We need the shaft that joins a small robot's drive wheel to the last gear of its gearbox. Measure z along the shaft from the gearbox's outer face, positive into the box, in mm.

The wheel's hub runs from z -17 to -1.5 and is 10 across. A bush with a 5.05 bore lies at z -1 to 2.5. The gear's hub, 9.6 across, fills z 2.7 to 11.7. A second bush, bore 4.05, lies at z 11.9 to 15.4 in a blind seat. Wheel and gear get bores to suit your shaft.

The wheel goes on first, then the shaft enters the box from the wheel's side, and the gear follows from inside. A fixed wall stands at z -19.9.

Worst loads: 30 N across the middle of the wheel, and 0.8 N m when the wheel jams. Wheel and gear must not slip. Each robot has two; that makes 600,000 a year.

Every diameter must pass through whatever comes before it, so the shaft steps down all the way: 5.6 mm under the wheel, 5 in the first bush, 4.5 under the gear and 4 in the second bush. Wheel and gear seats are knurled to carry the torque, and neither knurl has to pass through a bush that it would score.

At 600,000 a year, heading from C10C wire forms the steps with hardly any waste. Nickel plating keeps rust off. A head 8 mm across and 1.6 thick holds the wheel on, and ends 1.3 mm short of the wall.

The weakest section is the 4.5 mm step at the gear's edge. There 0.8 N m gives 45 MPa in shear, and the wheel's load adds about 30 MPa of bending, little for cold-worked steel.

The tip is chamfered and stops at z 15.1, 0.3 short of the blind end.

The model, in CadQuery:

```python
"""Wheel axle. Knurled under the wheel and under the gear."""

import cadquery as cq

LAYER_A, LAYER_B = (2.7, 7.2), (7.7, 11.7)
WHEEL_GAP = 1.5
AXLE_D, AXLE_HEAD_Z, AXLE_END_Z = 5, -17, 15.1
WHEEL_SEAT_D, GEAR_SEAT_D, STUB_D = 5.6, 4.5, 4  # the axle steps down from wheel to tip, so that no knurl meets a bush

THRUST_LOW = LAYER_A[0] - 0.2
AXLE_STEPS = [(WHEEL_SEAT_D, -WHEEL_GAP - 0.6), (AXLE_D, THRUST_LOW - 0.1), (GEAR_SEAT_D, LAYER_B[1] - 0.4), (STUB_D, AXLE_END_Z - 0.5)]  # diameter, and where it ends
AXLE_PROFILE = [
    (0, AXLE_HEAD_Z - 1.6), (3.6, AXLE_HEAD_Z - 1.6), (4, AXLE_HEAD_Z - 1.2), (4, AXLE_HEAD_Z), (WHEEL_SEAT_D / 2, AXLE_HEAD_Z),
    *(point for (d, z), (next_d, _) in zip(AXLE_STEPS, AXLE_STEPS[1:]) for point in ((d / 2, z), (next_d / 2, z + 0.3))),
    (STUB_D / 2, AXLE_STEPS[-1][1]), (STUB_D / 2 - 0.4, AXLE_END_Z), (0, AXLE_END_Z),
]

result = cq.Workplane("XZ").polyline(AXLE_PROFILE).close().revolve(360, (0, 0), (0, 1))
```
